In a servo's gear train this wheel takes the drive from a small pinion and passes it to another on its own axis. Heights are from the top of a fixed post on that axis.

1. Driver: 14 teeth, module 0.3, 20°, shift +0.35, 9.6 mm away. Its teeth lie from −4.05 to −1.65 mm. The ratio is 50:14.
2. The post is 3.7 mm across. Round its foot a hood reaches 3.8 mm from the axis, up to −2.25 mm.
3. The driven pinion has 12 teeth, module 0.4. Its lower end is turned down to 5.0 mm across, from 0.05 to 1.65 mm, for this wheel.
4. On the driver's axis, a wheel lies below −4.05 mm, and a pinion 7.35 mm across starts at −1.6 mm. Another wheel passes overhead at 2.05 mm.
5. 0.17 N·m at stall, 1,112 rpm, greased; 20,000 a year.

The teeth have to run beside the hood while the hub sits above the post, so the wheel is shaped like a hat. The crown is 10.2 mm outside and 8.2 mm inside. That clears the hood by 0.3 mm and the neighbouring pinion by 0.8 mm. Its roof is 1.55 mm thick and ends 0.4 mm below the wheel overhead.

The wheel has 50 teeth at module 0.3, with a shift of −0.35 to keep the 9.6 mm centres. The tooth force is only 0.17 / 0.0075 = 23 N, so a 1.5 mm face in 7075-T6 is enough, and it fits between the wheel below and the pinion above. Hard anodising gives the flanks a wearing skin.

It is turned, broached and hobbed. The hole in the roof has 12 slots for the pinion's turned-down teeth. They grip its tips with 0.04 mm of press, and their flanks carry the torque. The pinion is hard-anodised too, and the skin adds about 0.025 mm across each part. Slots of the pinion's bare size would make 0.09 mm of press and jam the flanks by 0.05 mm, so they are broached to 5.01 mm across instead of 4.96 mm. Their sides curve with the teeth. At the bare size, straight sides from a 4.2 mm hole would leave a slot of 0.647 mm on a 4.51 mm circle, where a tooth is 0.703 mm wide before anodising, and the flanks would jam by 0.11 mm in all. On the pitch circle the slots are 0.06 mm wider than the cut teeth, which leaves the anodised flanks 0.06 × cos 20° − 0.05 = 0.006 mm to slide in. Between the slots the hole is 4.5 mm across, clear of the fillets that the hob leaves at the feet of the pinion's teeth.

CAD program (build123d, mm):

```python
"""Second wheel. Its origin lies on the axis, in the underside of the teeth, 3.6 mm below the post's top."""

import math
from collections import namedtuple
from build123d import *

LEAD_IN = 0.2
Gear = namedtuple("Gear", "module teeth shift backlash angle", defaults=[20])
SHIFT = 0.35
SECOND_WHEEL = Gear(0.3, 50, -SHIFT, 0.07)
SECOND_PINION = Gear(0.4, 12, SHIFT, 0.05)


def tip_d(gear):
    return gear.module * (gear.teeth + 2 + 2 * gear.shift)


def root_d(gear):
    return gear.module * (gear.teeth - 2.5 + 2 * gear.shift)


Compound_gear = namedtuple("Compound_gear", "pinion wheel z length stub_d stub bore hole wheel_z face")
SECOND = Compound_gear(SECOND_PINION, SECOND_WHEEL, 27.3, 5.1, 5.0, (0, 1.6), 2.04, 4.5, 23.65, 1.5)  # the hole clears the fillets at the pinion's feet
HAT_D, HAT_BORE, HAT_H, HAT_DEPTH = 10.2, 8.2, 5.25, 3.7  # the second wheel clears the hood
STUB_PRESS = 0.04  # as anodised
SKINS, FLANK_PLAY = 0.05, 0.01  # hard anodising adds 0.025 across the pinion's stub, and takes 0.025 from the hole
UP = (Align.CENTER, Align.CENTER, Align.MIN)


def level(z):
    return Plane.XY.offset(z)


def polar(radius, degrees):
    return radius * math.cos(math.radians(degrees)), radius * math.sin(math.radians(degrees))


def half_tooth(gear, radius):
    """Half the angle that a tooth spans at this radius, in degrees."""
    angle = math.radians(gear.angle)
    pitch_r = gear.module * gear.teeth / 2
    base_r = pitch_r * math.cos(angle)
    thickness = gear.module * (math.pi / 2 + 2 * gear.shift * math.tan(angle)) - gear.backlash
    roll = math.acos(min(1, base_r / radius))
    return math.degrees(thickness / (2 * pitch_r) + math.tan(angle) - angle - math.tan(roll) + roll)


def teeth(gear, z=0):
    """An involute gear's outline, with a tooth on +X."""
    root, tip, step = root_d(gear) / 2, tip_d(gear) / 2, 360 / gear.teeth
    start = max(root, gear.module * gear.teeth / 2 * math.cos(math.radians(gear.angle)))
    flank = [(r, half_tooth(gear, r)) for r in (start, (start + tip) / 2, tip)]
    foot = flank[0][1]
    with BuildSketch(level(z)) as plan:
        with BuildLine():
            for middle in (k * step for k in range(gear.teeth)):
                for side in (-1, 1):
                    ThreePointArc(*[polar(r, middle + side * half) for r, half in flank])
                    if start > root:
                        Line(polar(root, middle + side * foot), polar(start, middle + side * foot))
                ThreePointArc(*[polar(tip, middle + side * flank[-1][1]) for side in (-1, 0, 1)])
                ThreePointArc(*[polar(root, middle + turn) for turn in (foot, step / 2, step - foot)])
        make_face()
    return plan.sketch


def half_pitch(gear):
    return 180 / gear.teeth


def stub_hole(compound):
    """Corners of the wheel's broached hole. It grips the pinion's stub on its tips and keys its flanks."""
    inner, outer = compound.hole / 2, (compound.stub_d + SKINS - STUB_PRESS) / 2
    slot = compound.pinion._replace(backlash=compound.pinion.backlash - SKINS - FLANK_PLAY)
    flank = [inner + (outer - inner) * k / 4 for k in range(5)]  # the slots' sides curve with the teeth
    run = [*[(r, -1) for r in flank], (outer, 0), *[(r, 1) for r in reversed(flank)]]
    return [polar(r, 360 * k / slot.teeth - half_pitch(compound.wheel) + side * half_tooth(slot, r))
            for k in range(slot.teeth) for r, side in run]


compound = SECOND
hat = True

with BuildPart() as wheel:
    extrude(teeth(compound.wheel), amount=compound.face)
    if hat:
        Cylinder(HAT_D / 2, HAT_H, align=UP)
        chamfer(wheel.faces().sort_by(Axis.Z)[-1].edges(), LEAD_IN)
        Cylinder(HAT_BORE / 2, HAT_DEPTH, align=UP, mode=Mode.SUBTRACT)
    with BuildSketch():
        Polygon(*stub_hole(compound), align=None)
    extrude(amount=HAT_H, mode=Mode.SUBTRACT)

result = wheel.part
```
